Design the top half of a 20.5 g quadcopter's housing, 200,000 a year, with no fastener visible from above. From the middle of the four motors, nose toward −y, and heights from the flat joint, the lower half offers a 26 mm body, arms 6 mm wide at the pods and about 10 mm at the body, swept 18° forward and 60° back, 1.4 × 5 mm screws seated 2.5 mm down at (±10, −21) and (±15.2, 6.4) under 3.3 mm sockets 1.6 mm deep, and outside each pod a band of 4.9 mm inner radius with its underside 1.1 mm down. The 6 mm motors at (±25, ±25) end 6 mm up and lift 0.09 N, a 0.5 mm fork must pass under propeller hubs at 8.1 mm, the tail cover's tongue lies under the rear edge (y = 15.9) with its top at 6.7 mm, and a 1 m fall puts 0.2 J into one pod.

Body, arms and motor caps are one ABS moulding, so only the tail's joint crosses the top, and a polished cavity gives it its gloss. Walls are 0.9 mm, with 0.15 mm more along the spine to lead the flow.

Each cap has a 6.1 mm bore and a lip 0.3 mm above the motor, which stops it from rising. The cap ends 7.4 mm up and leaves 0.7 mm for the fork.

Four 3 mm bosses reach 1.6 mm into the sockets, so they locate the shell as well as take the screws in 1.1 mm pilots.

On each pod's outer side the collar runs on downward as a 3 mm wide hook. Its 0.35 mm catch snaps under the band, and a 1 mm slit on each side lets it spring. Both halves of an arm then share a fall, though by estimate 0.2 J on one pod still bends them.

The rear rim passes 0.2 mm over the tongue and holds the cover down.

The model, in build123d:

```python
"""Upper shell."""

import functools
import math
from build123d import *

ROTOR_PITCH = 50
SEAM = 14.5  # the shells part here
WALL = 0.9
INSIDE_RADIUS = 0.35
FLOW_LEADER = 0.15  # the spine's wall is thicker by this
DRAFT = 1
RIB_DRAFT = 0.6
ARM_BLEND, POD_BLEND = 2, 0.6
FRONT_SWEEP, REAR_SWEEP = 18, 60  # the arms' angles from the cross axis
FUSELAGE = [
    (-29.1, 4.3, 15.8, 0.5, 4.9, 15.0, 5.0, 0.8),
    (-27, 4.1, 18.2, 0.8, 6.5, 15.4, 6.7, 3.9),
    (-24, 3.9, 20.6, 0.9, 8.7, 15.6, 9.1, 7.7),
    (-20, 3.75, 22.7, 0.9, 10.9, 15.8, 11.3, 10.8),
    (-16, 3.7, 24.0, 0.7, 12.1, 16.0, 12.6, 11.8),
    (-12, 3.75, 24.7, 0.5, 12.5, 16.3, 13.0, 12),
    (-4, 3.85, 25.1, 0.35, 12.4, 17.4, 12.9, 12),
    (4, 3.9, 24.7, 0.3, 12.4, 18.2, 12.8, 12),
    (9, 3.9, 24.2, 0.25, 12.3, 18.6, 12.7, 12),
    (13, 3.85, 23.6, 0.25, 11.5, 19.4, 11.9, 12),
    (19.5, 3.75, 22.4, 0.25, 9.2, 20.8, 9.5, 12),
]
SPINE_CROWN = 0.3
REAR_ARM = [
    (2.5, -3.2, 2.9, 2.9, 2.7, 0.55),
    (8, -3.3, 3.0, 3.2, 2.8, 0.55),
    (13, -4.0, 3.3, 3.8, 3.1, 0.55),
    (17, -5.0, 3.6, 4.7, 3.8, 0.6),
    (21, -6.2, 4.0, 5.6, 6.4, 0.8),
    (27, -7.8, 4.4, 6.6, 7.3, 0.8),
    (33, -9.0, 4.7, 6.9, 7.6, 0.8),
    (39, -9.6, 4.8, 6.9, 7.6, 0.8),
]
FRONT_ARM = [
    (2.5, -3.1, 2.8, 2.9, 2.8, 0.55),
    (6.5, -3.2, 2.8, 3.1, 3.0, 0.55),
    (10, -3.8, 2.9, 3.6, 3.6, 0.6),
    (13.5, -5.0, 3.4, 4.4, 6.0, 0.75),
    (17, -6.6, 4.2, 5.4, 7.2, 0.8),
    (20.5, -8.2, 5.0, 6.0, 7.5, 0.8),
    (24, -9.4, 5.3, 6.1, 7.5, 0.8),
]
ARM_FULLNESS = 0.45
EYE = [(4.5, -17.6), (5.7, -18.4), (6.4, -19.9), (6.0, -21.7), (5.1, -22.8), (4.45, -21.4), (4.3, -19.2)]
EYE_FLOOR, EYE_NORMAL = (5.3, -20.3, 20.55), (0.47, -0.42, 1)
TAIL_SEAM = [(3.8, 15.9), (9.4, 18.3)]  # swept back from the spine's edge to the chine
TAIL_END, TAIL_HALF, TAIL_RADIUS = 25.1, 8.4, 0.7
TAIL_TOP, TAIL_SPINE, TAIL_SHOULDER = 22.7, 3.5, 19.9
TAIL_OPENING = 1.3  # the shell's rim laps the cover's section by this
COLLAR_R, COLLAR_TOP = 4.8, 18
CAP_R, CAP_TOP, CAP_DISH, CAP_BOSS_R, CAP_HOLE_R = 3.95, 21.9, 0.25, 1.9, 1.1
LUG_R = 5.8
LUG_ANGLE = 90
LUG_FOOT = 13.4
LUG_PLAY = 0.1
HOOK_WIDTH, HOOK_BARB, HOOK_NOSE, HOOK_PLAY = 3, 0.35, 1, 0.05
HOOK_SLIT = 1  # a slit on each side lets the hook spring
MOTOR_SEAT = 6.5
CAN_PLAY, MOTOR_END_PLAY = 0.1, 0.3
MOTOR_D = 6
MOTOR_LENGTH = 14
SCREW_PLACES = [(10, -21), (15.2, 6.4)]
PILOT_D = 1.1
BOSS_D = 3
BOSS_DROP = 1.6
BOSS_FOOT = SEAM - BOSS_DROP
HALF = ROTOR_PITCH / 2
ROTORS = {
    "front left": (HALF, -HALF, 180 - FRONT_SWEEP, -1, 75),
    "front right": (-HALF, -HALF, FRONT_SWEEP, 1, 133),
    "rear right": (-HALF, HALF, -REAR_SWEEP, -1, 25),
    "rear left": (HALF, HALF, 180 + REAR_SWEEP, 1, 7),
}
PODS = [Location((x, y, 0), (0, 0, heading)) for x, y, heading, _, _ in ROTORS.values()]
SCREWS = [(side * x, y) for x, y in SCREW_PLACES for side in (1, -1)]


def lean(height, angle=DRAFT):
    return height * math.tan(math.radians(angle))


def both_sides(points):
    return [*points, *[(-x, y) for x, y in reversed(points) if x]]


def even(rows, count, skip=0):
    """Rows at even steps from skip past the first, on curves that pass through the given ones and never overshoot them."""
    rates = [[(v - u) / (b[0] - a[0]) for u, v in zip(a, b)] for a, b in zip(rows, rows[1:])]
    slopes = [rates[0], *([2 * p * q / (p + q) if p * q > 0 else 0 for p, q in zip(a, b)] for a, b in zip(rates, rates[1:])), rates[-1]]
    out = []
    for i in range(count):
        s = rows[0][0] + skip + (rows[-1][0] - rows[0][0] - skip) * i / (count - 1)
        k = max(k for k in range(len(rates)) if rows[k][0] <= s + 1e-9)
        h = rows[k + 1][0] - rows[k][0]
        t = (s - rows[k][0]) / h
        out.append([(1 + 2 * t) * (1 - t) ** 2 * a + t * (1 - t) ** 2 * h * p + t * t * (3 - 2 * t) * b + t * t * (t - 1) * h * q
                    for a, b, p, q in zip(rows[k], rows[k + 1], slopes[k], slopes[k + 1])])
    return out


def slanted(rows):
    """Each row with the factors by which its sizes must give way to leave an even wall."""
    near = [(rows[max(k - 1, 0)], rows[min(k + 1, len(rows) - 1)]) for k in range(len(rows))]
    return [(row, [math.hypot(1, (v - u) / (b[0] - a[0])) for u, v in zip(a, b)]) for row, (a, b) in zip(rows, near)]


def curve(poles):
    spans = len(poles) - 3
    return Edge.make_bspline(poles, [0] * 3 + [k / spans for k in range(spans + 1)] + [1] * 3, 3)


def roof(y, spine, top, step, chine_x, chine_z, half, base):
    """Section of the upper fuselage: side wall, chine, flank, and the spine standing proud."""
    foot, ridge = spine + step / 4 + 0.03, top - step
    run, rise = chine_x - foot, ridge - chine_z
    flank = [(half, base), (chine_x + 0.3 * (half - chine_x), chine_z - 0.3 * (chine_z - base)), (chine_x, chine_z),
             (chine_x - 0.12 * run, chine_z + 0.18 * rise), (foot + run / 2, ridge - 0.22 * rise), (foot, ridge)]
    return Wire([curve([(x, y, z) for x, z in flank]), Edge.make_line((foot, y, ridge), (spine, y, top)),
                 Edge.make_bezier((spine, y, top), (0, y, top + SPINE_CROWN), (-spine, y, top)),
                 Edge.make_line((-spine, y, top), (-foot, y, ridge)), curve([(-x, y, z) for x, z in reversed(flank)]),
                 Edge.make_line((-half, y, base), (half, y, base))])


def arch(x, y0, y1, height, fullness, base):
    """Section of an arm or of the belly, with draft from its base; a negative height hangs down."""
    middle, half, draft = (y0 + y1) / 2, (y1 - y0) / 2, 0.06 * abs(height) * fullness
    poles = [(y0, 0), (y0 + draft, height * fullness), (middle - half * fullness, height), (middle + half * fullness, height), (y1 - draft, height * fullness), (y1, 0)]
    return Wire([curve([(x, y, base + z) for y, z in poles]), Edge.make_line((x, y1, base), (x, y0, base))])


def fuselage(side, wall=0):
    """The upper (1) or lower (-1) fuselage; with a wall, the room inside, which runs a little past the seam."""
    past, leader = 0.3 * bool(wall), FLOW_LEADER * bool(wall)
    sections = []
    for (y, spine, top, step, chine_x, chine_z, half, depth), f in slanted(even(FUSELAGE, 18, 1.3 * wall)):
        if side > 0:
            sections.append(roof(y, spine - 0.75 * wall, top - wall * f[2] - leader, step - leader, chine_x - wall * f[6], chine_z - 0.4 * wall * f[2], half - wall * f[6], SEAM - past))
        else:
            sections.append(Rot(0, 0, 90) * arch(y, wall * f[6] - half, half - wall * f[6], wall * f[7] - depth - past, 0.8, SEAM + past))
    return Solid.make_loft(sections)


def arms(side, wall=0):
    past = 0.3 * bool(wall)
    left = []
    for rows, place in ((FRONT_ARM, PODS[0]), (REAR_ARM, PODS[3])):
        sections = []
        for (s, rear, front, height, depth, fullness), f in slanted(even(rows, 12)):
            rise = height - wall * f[3] + past if side > 0 else wall * min(f[4], 1.2) - depth - past
            sections.append(place * arch(s, rear + wall * f[1], front - wall * f[2], rise, ARM_FULLNESS if side > 0 else fullness, SEAM - side * past))
        left.append(Solid.make_loft(sections))
    return [*left, *(arm.mirror(Plane.YZ) for arm in left)]


def blended(body, limbs, radius):
    """Body and limbs as one, with a fillet where they meet."""
    whole = body.fuse(*limbs).solid()
    meets = lambda point: body.shell().distance_to(point) < 0.002 and any(limb.shell().distance_to(point) < 0.002 for limb in limbs)
    return whole.fillet(radius, [e for e in whole.edges() if e.geom_type == GeomType.BSPLINE and abs((e @ 0.5).Z - SEAM) > 0.3 and e.length > 4 and meets(e @ 0.5)])


def turned(profile, arc=360):
    """A profile of radius and height, revolved about z; an arc lies evenly about -x."""
    with BuildPart() as part:
        with BuildSketch(Plane.XZ.rotated((0, 0, 180 - arc / 2))):
            Polygon(*profile, align=None)
        revolve(axis=Axis.Z, revolution_arc=arc)
    return part.part


def pin(diameter, z0, z1, draft=DRAFT):
    """Of this diameter at z0, and narrowing toward z1 (widening, with a negative draft)."""
    return turned([(0, z0), (diameter / 2, z0), (diameter / 2 - lean(abs(z1 - z0), draft), z1), (0, z1)])


def pad(x, y, width, length, z0, z1, taper=DRAFT, radius=0):
    """A rectangle of this size at z0, narrowing toward z1 (widening, with a negative taper)."""
    with BuildPart() as part:
        with Locations((x, y, (z0 + z1) / 2)):
            Box(width, length, abs(z1 - z0))
        if taper:
            draft(part.faces().filter_by(Axis.Z, reverse=True), Plane((0, 0, z0), z_dir=(0, 0, z1 - z0)), taper)
        if radius:
            fillet([edge for edge in part.edges() if edge.bounding_box().size.Z > 0.1], radius)
    return part.part


def outer_slab(width, y, z0, z1, taper=DRAFT):
    """A slice through the outer side of a pod, of this width at z0."""
    return pad(-5, y, 8, width, z0, z1, taper)


def pod_hook():
    """The upper collar's wall runs on under the seam, and ends in a barb with a square catch."""
    catch, tip = LUG_FOOT - HOOK_PLAY, COLLAR_R + LUG_PLAY + HOOK_BARB
    return turned([(COLLAR_R - WALL, SEAM), (COLLAR_R, SEAM), (COLLAR_R + 0.02, catch), (tip, catch), (tip - 0.01, catch - 0.2),
                   (COLLAR_R - 0.1, catch - HOOK_NOSE), (COLLAR_R - WALL + 0.15, catch - HOOK_NOSE)], LUG_ANGLE) & outer_slab(HOOK_WIDTH, 0, SEAM, 0)


def hook_slits(side):
    """The slits beside the hook: their outer (1) or inner (-1) part, on either side of the slope where the mould's halves meet."""
    slope = [(COLLAR_R - 0.15, SEAM - 0.3), (CAP_R + 0.05, COLLAR_TOP)]
    rest = [(LUG_R, COLLAR_TOP), (LUG_R, SEAM - 0.3)] if side > 0 else [(2.5, COLLAR_TOP), (2.5, SEAM - 0.3)]
    return [turned([*slope, *rest], 170) & outer_slab(HOOK_SLIT, way * (HOOK_WIDTH + HOOK_SLIT) / 2, SEAM, CAP_TOP, -side * DRAFT) for way in (1, -1)]


def ahead_of_tail(shift, draft):
    """All that lies ahead of the tail's seam, whose face leans forward by the draft."""
    (x0, y0), (x1, y1) = TAIL_SEAM
    plan = both_sides([(x0, y0), (x1, y1), (x1 + 5, y1 + 5 * (y1 - y0) / (x1 - x0)), (x1 + 5, -35)])
    return Solid.make_loft([Wire.make_polygon([(x, y + shift - lean(rise, draft), SEAM + rise) for x, y in plan]) for rise in (-2, 12)], ruled=True)


def tail_block(inset=0):
    """The upper half of the tail block, running on into the fuselage; with an inset, the room inside."""
    base = SEAM - 0.3 * bool(inset)
    chamfer_size = TAIL_TOP - TAIL_SHOULDER - 0.4 * inset
    end, top = TAIL_END - inset, TAIL_TOP - inset
    with BuildPart() as part:
        with BuildSketch(Plane.XZ):
            Polygon(*both_sides([(TAIL_HALF - inset, base), (TAIL_HALF - 1.15 * inset - 0.15, TAIL_SHOULDER - 0.55 * inset), (TAIL_SPINE - 0.3 * inset, top)]), align=None)
        extrude(amount=-30)
        with BuildSketch(Plane.YZ):
            Polygon((12, base - 1), (end + 0.03, base - 1), (end - 0.15, top - chamfer_size + 0.2), (end - chamfer_size - 0.75, top + 0.8), (12, top + 0.8), align=None)
        extrude(amount=10, both=True, mode=Mode.INTERSECT)
        fillet([e for e in part.edges() if e.center().Z > SEAM + 1 and e.center().Y > 13 and (e.center().Y > 21 or abs(e.center().X) > 6)], INSIDE_RADIUS if inset else TAIL_RADIUS)
    return part.part


def eye(side, grow, sink, z1):
    """A prism on the outline of a nose recess, from its slanted floor up to z1."""
    cx, cy, cz = EYE_FLOOR
    floor = Plane((side * cx, cy, cz - sink), z_dir=(side * EYE_NORMAL[0], *EYE_NORMAL[1:]))
    rings = []
    for z in (cz - 4, z1):
        wide = grow + lean(z - cz, 2)
        points = [Vector(side * x, y, z) + Vector(side * (x - cx), (y - cy) / 2).normalized() * wide for x, y in EYE]
        rings.append(Wire([Edge.make_spline(points, periodic=True, parameters=list(range(len(EYE) + 1)))]))
    return Solid.make_loft(rings, ruled=True).split(floor, Keep.TOP)


@functools.cache
def motor_cap():
    with BuildPart() as part:
        with BuildSketch(Plane.XZ.rotated((0, 0, 180))):
            with BuildLine():
                Bezier((COLLAR_R, SEAM), (COLLAR_R - 0.08, COLLAR_TOP - 1.2), (COLLAR_R, COLLAR_TOP - 0.15), (CAP_R + 0.05, COLLAR_TOP))
                Polyline((CAP_R + 0.05, COLLAR_TOP), (CAP_R - 0.05, CAP_TOP - 0.25))
                RadiusArc((CAP_R - 0.05, CAP_TOP - 0.25), (CAP_R - 0.3, CAP_TOP), -0.26)
                Polyline((CAP_R - 0.3, CAP_TOP), (CAP_R - 0.65, CAP_TOP), (CAP_R - 1, CAP_TOP - CAP_DISH), (CAP_BOSS_R + 0.25, CAP_TOP - CAP_DISH),
                         (CAP_BOSS_R, CAP_TOP), (0, CAP_TOP), (0, SEAM), (COLLAR_R, SEAM))
            make_face()
        revolve(axis=Axis.Z)
    return part.part


@functools.cache
def upper_skin():
    with BuildPart() as part:
        add(blended(blended(fuselage(1), arms(1), ARM_BLEND), [place * motor_cap() for place in PODS], POD_BLEND))
        add(pad(0, 20, 22, 20, SEAM - 1, 26, 0).cut(ahead_of_tail(0, 0.7)) & pad(0, 18, 21.4, 8, SEAM - 1, 26, 0), mode=Mode.SUBTRACT)
        add([eye(side, 0, 0, 26) for side in (1, -1)], mode=Mode.SUBTRACT)
        add([place * slit for place in PODS for slit in hook_slits(1)], mode=Mode.SUBTRACT)
    return part.part


def tail_opening():
    return tail_block(TAIL_OPENING) & ahead_of_tail(1, 5)


def screw_pilot(mouth=BOSS_FOOT, end=22):
    return pin(PILOT_D, mouth, end, RIB_DRAFT) + pin(PILOT_D + 0.4, mouth, mouth + math.copysign(0.3, end - mouth), 45)


def upper_studs():
    """What reaches under the seam: the ends of the screw bosses, which set the shells to each other, and the pods' hooks."""
    return [*(Pos(x, y) * (pin(BOSS_D, SEAM, BOSS_FOOT, RIB_DRAFT) - screw_pilot()) for x, y in SCREWS), *(place * pod_hook() for place in PODS)]


@functools.cache
def upper_room():
    """The hollow of the upper shell, round its screw bosses."""
    bore, lip = (MOTOR_D + CAN_PLAY) / 2, MOTOR_SEAT + MOTOR_LENGTH + MOTOR_END_PLAY
    cap_room = turned([(0, SEAM - 0.3), (COLLAR_R - WALL, SEAM - 0.3), (COLLAR_R - WALL - 0.08, COLLAR_TOP - 1.7), (bore + 0.04, COLLAR_TOP - 0.8), (bore, lip),
                       (CAP_HOLE_R + 0.33, lip), (CAP_HOLE_R + 0.03, lip + 0.3), (CAP_HOLE_R, CAP_TOP), (0, CAP_TOP)])
    boss = pin(BOSS_D, SEAM, 22, -RIB_DRAFT) - screw_pilot()
    with BuildPart() as part:
        add(fuselage(1, WALL) & ahead_of_tail(-WALL, DRAFT))
        add(arms(1, WALL))
        add([place * Rot(0, 0, 180) * cap_room for place in PODS])
        add([place * slit for place in PODS for slit in hook_slits(-1)])
        add(tail_opening())
        add([eye(side, 0.7, 1.1, 26) for side in (1, -1)], mode=Mode.SUBTRACT)
        add([Pos(x, y) * boss for x, y in SCREWS], mode=Mode.SUBTRACT)
    return part.part


with BuildPart() as part:
    add(upper_skin())
    add(upper_room(), mode=Mode.SUBTRACT)
    add(upper_studs())

result = part.part
```
